Job: turn a servo's horn, driven by the last pinion of its gearbox. Datum: the output axis, Z = 0 at the pinion's lower end; sizes in mm.

- Pinion: 11 teeth, module 0.5, 20 degrees, shift +0.5, 4.35 long, 11 away. Reduction about 2.9 to 1.
- Stall 2.94 N m, work 0.98 N m; up to 118 N sideways at the horn.
- Lower bearing 6 x 10 x 2.5, Z = -1.6 to 0.9. Its bore sits on a fixed post, so this part holds the outer ring.
- Upper bearing, bore 6, Z = 7.1 to 10.1, fixed in the cover. The cover's hole is 6.3 and its top is at Z = 11.
- Horn: 25-tooth spline, 5.9 across, about 4 long, with an M3 x 6 screw.
- A potentiometer's sprung blade, 3 wide and 1.78 thick before it is squeezed, reaches Z = 2.6 on the axis and must turn without play.
- The housing is 17.5 across. A wheel of 14.72 turns on the pinion's axis from Z = 4.35 to 6.85.
- Fixed shoulders above Z = 4.4, between radii 5.1 and 7.9, must stop it 10 degrees past each end of 180. Each has a flat face, parallel to a line from the axis 80 degrees to one side of the pinion, and 1.5 from that line on the pinion's side.
- 50,000 a year.

Everything from teeth to spline is one piece, since a joint would have to carry 2.94 N m inside a 6 mm shaft. The blank is cold headed in 16MnCr5, which saves turning a 6 mm shaft from 17 mm bar. It is then turned, hobbed at the wheel, case hardened there and ground at the bearing seats. The spline is rolled before the M3 hole is drilled, since the 0.5 groove below it is too short for a hob to run out.

The wheel has 32 teeth, is 4 wide and 17.0 across, which leaves about 0.25 to the housing. Its underside is recessed to 9.99 for the lower bearing, with a 1.0 skirt round it, so the bearing takes little extra height.

The shaft is weakest at the 5.2 groove below the spline, where the M3 hole passes: about 120 MPa of shear in stall.

The stop lug is milled from the solid, 3 wide and out to radius 7.3, and blended into hub and wheel. The hub is 6.7 across, which clears the neighbouring wheel by 0.29. A slot 1.7 wide squeezes the potentiometer's blade and so takes up its play.

The part in CadQuery (millimetres):

```python
"""Output gear. Z = 0 is the wheel's underside, level with the pinion's lower end.

DECK_BUSH_Z, WHEEL_1_Z, WHEEL_2_Z, OUTPUT_Z, SPLINE_TOP, UPPER_BEARING_Z and LOWER_BEARING_Z
are heights in the servo, whose zero lies 2.8 lower.
"""

import math
import cadquery as cq

LEAD_IN = 0.3  # chamfer on whatever enters a fit

TEETH, MODULE, SHIFT, ADDENDUM = 32, 0.5, 0.04, 0.96
THINNING = 0.01  # off each tooth, for backlash
PRESSURE_ANGLE = 20
PITCH_D = MODULE * TEETH
ROOT_D = MODULE * (TEETH - 2.5 + 2 * SHIFT)
TIP_D = round(MODULE * (TEETH + 2 * ADDENDUM + 2 * SHIFT), 2)

END_FLOAT, WHEEL_GAP = 0.05, 0.4  # at each pinion's end, and between the wheels
WHEEL_1_W = 1.2
WHEEL_2_W = 1.4
OUTPUT_W = 4
STUB_PROUD = 0.15
EDGE = 0.1  # broken edges of small turned pieces
BUSH_L = 1.9
DECK_BUSH_Z = -2.7
WHEEL_1_Z = DECK_BUSH_Z + BUSH_L + END_FLOAT + STUB_PROUD
WHEEL_2_Z = WHEEL_1_Z + WHEEL_1_W + WHEEL_GAP
OUTPUT_Z = WHEEL_2_Z + WHEEL_2_W + WHEEL_GAP
SPLINE_TEETH, SPLINE_D, SPLINE_ROOT_D, SPLINE_LAND = 25, 5.9, 5.3, 0.15  # 25T servo horn spline
SPLINE_TOP, SPLINE_L, SPLINE_CHAMFER = 17.9, 4.2, 0.3
NECK_D, NECK_W = 5.2, 0.5  # the spline runs out into a groove inside the cover
HORN_SCREW_D, HORN_THREAD_L, HORN_HOLE_L = 3, 6, 8  # M3 x 6 horn screw
UPPER_BEARING, UPPER_BEARING_Z = (6, 10, 3), 9.9  # MR106, sealed: bore, outside, width
LOWER_BEARING, LOWER_BEARING_Z = (6, 10, 2.5), 1.2  # MR106, open
RECESS_D = LOWER_BEARING[1] - 0.01
JOURNAL_D = UPPER_BEARING[0] - 0.005
HUB_D, SKIRT_D, RECESS_RELIEF_D, RECESS_RELIEF = 6.7, 12, 9, 0.2
SOCKET_W, SOCKET_L, SOCKET_DEPTH = 1.7, 4.2, 1.8  # takes the potentiometer's blade
LUG_R, LUG_W, LUG_H, LUG_BLEND, LUG_FOOT_R = 7.3, 3, 2.8, 3.1, 0.5  # the end stop, cut from the solid


def level(z):
    return cq.Workplane("XY", origin=(0, 0, z))


def turned(*points):
    """A solid turned about Z from (diameter, z) points."""
    section = cq.Workplane("XZ").polyline([(d / 2, z) for d, z in points]).close()
    return section.revolve(360, (0, 0, 0), (0, 1, 0))


def tooth_gaps():
    """All gaps of an involute spur gear that has a tooth on +X."""
    angle = math.radians(PRESSURE_ANGLE)
    base_r, root_r, out_r = PITCH_D / 2 * math.cos(angle), ROOT_D / 2, TIP_D / 2 + 0.1 * MODULE
    half_tooth = (math.pi / 2 + 2 * SHIFT * math.tan(angle) - THINNING / MODULE) / TEETH

    def flank_point(r):
        roll = math.acos(min(base_r / r, 1))
        half_gap = math.pi / TEETH - half_tooth - (math.tan(angle) - angle) + (math.tan(roll) - roll)
        return r * math.cos(half_gap), r * math.sin(half_gap)

    foot = flank_point(root_r)
    flank = [flank_point(base_r + (out_r - base_r) * (k / 4) ** 1.5) for k in range(5)]
    other = [(x, -y) for x, y in reversed(flank)]
    gap = (
        cq.Workplane("XY")
        .moveTo(*foot)
        .lineTo(*flank[0])
        .spline(flank[1:], includeCurrent=True)
        .threePointArc((out_r, 0), other[0])
        .spline(other[1:], includeCurrent=True)
        .lineTo(foot[0], -foot[1])
        .threePointArc((root_r, 0), foot)
        .close()
        .extrude(OUTPUT_W)
        .val()
    )
    return (
        cq.Workplane("XY")
        .polarArray(0, 180 / TEETH, 360, TEETH)
        .eachpoint(lambda loc: gap.moved(loc))
    )


JOURNAL_Z = UPPER_BEARING_Z - OUTPUT_Z
OUTPUT_L = SPLINE_TOP - OUTPUT_Z
SPLINE_Z = OUTPUT_L - SPLINE_L
NECK_Z = SPLINE_Z - NECK_W
SKIRT_Z = LOWER_BEARING_Z - OUTPUT_Z
RECESS_Z = SKIRT_Z + LOWER_BEARING[2]
SOCKET_Z = RECESS_Z + RECESS_RELIEF


def drill_point(d):
    return d / 2 / math.tan(math.radians(70))


def spline_points():
    """Serrations with a small land at tip and root, one tooth on +X."""
    points = []
    for k in range(2 * SPLINE_TEETH):
        radius = (SPLINE_ROOT_D if k % 2 else SPLINE_D) / 2
        for side in (-1, 1):
            angle = k * math.pi / SPLINE_TEETH + side * SPLINE_LAND / 2 / radius
            points.append((radius * math.cos(angle), radius * math.sin(angle)))
    return points


def edges_at(body, z, reach):
    """Edges at height z whose midpoints lie within reach of the origin."""
    return body.edges().filter(
        lambda edge: abs(edge.positionAt(0.5).z - z) < 0.001 and edge.positionAt(0.5).Length < reach
    )


def stop_lug():
    """The lug lies on the side whose teeth never mesh, and is blended into hub and wheel."""
    lug = (
        level(OUTPUT_W)
        .circle(HUB_D / 2)
        .extrude(LUG_H)
        .union(level(OUTPUT_W).center(-LUG_R, 0).rect(2 * LUG_R, LUG_W).extrude(LUG_H))
        .edges("|Z")
        .edges(cq.selectors.BoxSelector((-HUB_D / 2, -LUG_W, OUTPUT_W), (0, LUG_W, OUTPUT_W + LUG_H)))
        .fillet(LUG_BLEND)
        .union(level(OUTPUT_W).circle(3 * LUG_R).extrude(-LUG_FOOT_R))
    )
    lug = edges_at(lug, OUTPUT_W, 2 * LUG_R).fillet(LUG_FOOT_R)
    return lug.intersect(level(OUTPUT_W).circle(LUG_R).extrude(LUG_H, both=True))


core_d, hole_z = HORN_SCREW_D - 0.5, OUTPUT_L - HORN_HOLE_L
part = turned(
    # lower bearing's recess, and the skirt round it
    (0, SOCKET_Z), (RECESS_RELIEF_D, SOCKET_Z), (RECESS_RELIEF_D, RECESS_Z), (RECESS_D, RECESS_Z), (RECESS_D, SKIRT_Z + LEAD_IN),
    (RECESS_D + 2 * LEAD_IN, SKIRT_Z), (SKIRT_D, SKIRT_Z), (SKIRT_D, 0),
    # wheel, hub, journal and spline
    (TIP_D - 2 * EDGE, 0), (TIP_D, EDGE), (TIP_D, OUTPUT_W - EDGE), (TIP_D - 2 * EDGE, OUTPUT_W),
    (HUB_D, OUTPUT_W), (HUB_D, JOURNAL_Z), (JOURNAL_D, JOURNAL_Z), (JOURNAL_D, NECK_Z),
    (NECK_D, NECK_Z), (NECK_D, SPLINE_Z), (JOURNAL_D, SPLINE_Z), (JOURNAL_D, OUTPUT_L - SPLINE_CHAMFER),
    (JOURNAL_D - 2 * SPLINE_CHAMFER - EDGE, OUTPUT_L), (0, OUTPUT_L),
)
part = part.cut(tooth_gaps()).union(stop_lug())
part = part.cut(level(SPLINE_Z).circle(JOURNAL_D).polyline(spline_points()).close().extrude(SPLINE_L))
# horn screw's hole
part = part.cut(turned(
    (0, OUTPUT_L), (HORN_SCREW_D + 2 * EDGE, OUTPUT_L), (HORN_SCREW_D, OUTPUT_L - EDGE), (HORN_SCREW_D, OUTPUT_L - HORN_THREAD_L),
    (core_d, OUTPUT_L - HORN_THREAD_L), (core_d, hole_z), (0, hole_z - drill_point(core_d)),
))
# the potentiometer's socket, with its lead-in
part = part.cut(level(SOCKET_Z).slot2D(SOCKET_L, SOCKET_W).extrude(SOCKET_DEPTH))
part = edges_at(part, SOCKET_Z, SOCKET_L).chamfer(LEAD_IN)

result = part
```
